A 12 kg battery slides into a robot from the rear, and one person must lock and release it without tools. Design the bar that keeps it in.

Two lugs flank the pack with their faces in one plane. Each has an M6 thread, 58 mm from the middle, for a knurled thumb screw with a 12 mm collar. The pack's rear face lies 4 mm deeper than the lugs, and a foam pad 60 x 20 mm, 6 thick when free, fills the gap. The pack's handle ends 19.5 mm below the line of the screws.

Allow for a 3 g knock, 350 N, at the middle. The bar must not drop off if one screw works loose. It is handled often, and we need 1,200 a year.

I use a flat bar that hangs on the thumb screws. It is 142 x 26 mm, laser-cut from 4 mm S235 and zinc plated against rust, as handling would chip paint.

Two slots, 7 mm wide, are open at the bottom. Their round ends rest on the M6 shanks. To release the pack, one slackens both screws and lifts the bar off; no screw has to come out. If one works loose, the bar still hangs on both.

Lying on the lugs, it squeezes the foam from 6 to 4 mm, so the pack can't rattle. The 7 mm slots let it hang 0.5 mm low on the shanks, so its lower edge is 13.5 mm under the line of the screws and stays 6 mm clear of the handle.

A knock of 350 N in the middle of the 116 mm span gives 10,150 N·mm. Over 69 mm³ that is 146 MPa, below the steel's 235.

The part in build123d (millimetres):

```python
"""Battery lever. It hangs on both thumb screws, so that it stays if one works loose."""

from build123d import *

SHEET = 4
LATCH_X = 58
SIDES = (1, -1)
CUT = Mode.SUBTRACT


def span(size, middle=0):
    return middle - size / 2, middle + size / 2


def blocks(points, size, levels, radius=0, plane=Plane.XY, mode=Mode.ADD):
    with BuildSketch(plane.offset(min(levels))) as sketch:
        with Locations(*points):
            RectangleRounded(*size, radius) if radius else Rectangle(*size)
    extrude(sketch.sketch, max(levels) - min(levels), dir=plane.z_dir, mode=mode)


def block(us, vs, levels, radius=0, plane=Plane.XY, mode=Mode.ADD):
    blocks([(sum(us) / 2, sum(vs) / 2)], (abs(us[1] - us[0]), abs(vs[1] - vs[0])), levels, radius, plane, mode)


def slot(point, size, levels, turn=0, plane=Plane.XY, mode=CUT):
    with BuildSketch(plane.offset(min(levels))) as sketch:
        with Locations(point):
            SlotOverall(*size, rotation=turn)
    extrude(sketch.sketch, max(levels) - min(levels), dir=plane.z_dir, mode=mode)


THROUGH = (0, SHEET)

with BuildPart() as lever:
    block(span(2 * LATCH_X + 26), span(26), THROUGH, 6)
    for side in SIDES:
        slot((side * LATCH_X, -10), (27, 7), THROUGH, 90)

result = lever.part
```
